In a cart carrier's lift, a screw-driven crosshead swings two pairs of cranks together. One rod on each side links crosshead and cranks. Datum: front crank pin; x toward the rear pin, y up, in mm, deck down.

- Crank pins: 10 diameter, 440 apart, level, with bushes 10 x 12 x 8 to be held in the rod. Free width between shims: 9.
- Crosshead pin: hardened, 12 diameter, at (352.7, 12.4). It drives the rod along x. Relative to the rod it rises to y 16 in mid stroke and returns. It is lowered in from above.
- A nut, 16 across flats, lies in the rod's plane at (71.2, 11.4) and moves up and away as the deck rises. If the crosshead overruns its lowered place, rubber buffers stop it within 2.5, and the nut has then sunk to y 6.4.
- The channel floor is 17 below the pin line at the closest point.
- Force from the crosshead: 1.35 kN a rod.
- Lightly greased, indoors. 240 a year.

The crosshead pin sets the material. It presses 1.35 kN on a flat flank 8 mm wide, a contact pressure of about 1,000 N/mm². Mild steel would dent, so the rod is 450 HB wear plate, laser-cut, with its eyes and slot finished by machining. At 8 mm thick it keeps 1 mm of end play.

The pin works in an upright fork, 12.2 wide and open at the top. The pin can rise and fall as the cranks swing, and the drive drops in from above. Each prong is 10.9 wide.

The rod is 24 high, with 12 mm eyes for the bushes. A notch 30 long and 16 deep clears the nut, by 1 mm at its lowest, and leaves a neck 8 x 8, its middle 8 mm below the pull. If the front cranks took everything, it would see 21 N/mm² of tension and 167 of bending, the pull's tilt included: 188 in all. This steel bears that easily.

The model, in CadQuery:

```python
"""Tie rod. Joins two cranks; the crosshead's trunnion rises and falls in its fork."""

import math
import cadquery as cq

CLEAR = 20  # floor clearance
PLATE_T = 8
SPINE_T = 5
SPINE_FLOOR = CLEAR + SPINE_T
STROKE = 50
ARM = 60
CRANK = 40
SHAFT_YS = (520, 960)
SHAFT_Z = 82
DROOP = math.degrees(math.asin(STROKE / 2 / ARM))  # the arms' angle with the deck down
ARM_Y = ARM * math.cos(math.radians(DROOP))
CRANK_Y, CRANK_Z = -CRANK * math.sin(math.radians(DROOP)), SHAFT_Z - CRANK * math.cos(math.radians(DROOP))
ROD_T = 8
ROD_NOTCH = (30, 16)
BED_TOP = SPINE_FLOOR + PLATE_T
SUPPORT_CENTRE = 25
SCREW_Z = BED_TOP + SUPPORT_CENTRE
CROSSHEAD_Y = 836
CROSSHEAD_L = 40
TRUNNION_D = 12
TRUNNION_Y = CROSSHEAD_Y + CROSSHEAD_L / 2
ROD_SPAN, ROD_EYE, ROD_FORK = SHAFT_YS[1] - SHAFT_YS[0], 12, (TRUNNION_Y - SHAFT_YS[0] - CRANK_Y, SCREW_Z - CRANK_Z)
FORK_W, FORK_UP, FORK_DOWN = TRUNNION_D + 0.2, 12, 8  # the tie rod's fork, about the trunnion
EASE = 0.5

span, (fork, high), half = ROD_SPAN, ROD_FORK, 12
nut, wide = ARM_Y - CRANK_Y, ROD_NOTCH[0] / 2
top = high + FORK_UP


def shoulders(x, reach):
    """Selects the upright edges on the bar's upper side, within reach of x."""
    return cq.selectors.BoxSelector((x - reach, half - 0.1, -1), (x + reach, half + 0.1, ROD_T + 1))


# The bar with its two eyes, eased at the upper mouths
rod = (
    cq.Workplane("XY")
    .center(span / 2, 0)
    .slot2D(span + 2 * half, 2 * half)
    .extrude(ROD_T)
    .faces(">Z")
    .workplane(origin=(0, 0, 0))
    .pushPoints([(0, 0), (span, 0)])
    .cskHole(ROD_EYE, ROD_EYE + 2 * EASE, 90)
)

# The fork
lug = (
    cq.Workplane("XY")
    .polyline([(fork - 26, 0), (fork + 26, 0), (fork + 26, half), (fork + 17, top), (fork - 17, top), (fork - 26, half)])
    .close()
    .extrude(ROD_T)
    .edges("|Z and >Y")
    .fillet(2)
)
slot = (
    cq.Workplane("XY")
    .center(fork, top)
    .slot2D(2 * (FORK_UP + FORK_DOWN), FORK_W, 90)
    .extrude(ROD_T)
)
rod = rod.union(lug).edges("|Z").edges(shoulders(fork, 27)).fillet(10).cut(slot)

# The notch
notch = (
    cq.Workplane("XY")
    .center(nut, half)
    .rect(ROD_NOTCH[0], 2 * ROD_NOTCH[1])
    .extrude(ROD_T)
    .edges("|Z and <Y")
    .fillet(10)
)
rod = rod.cut(notch).edges("|Z").edges(shoulders(nut, wide + 1)).fillet(2)

result = rod
```
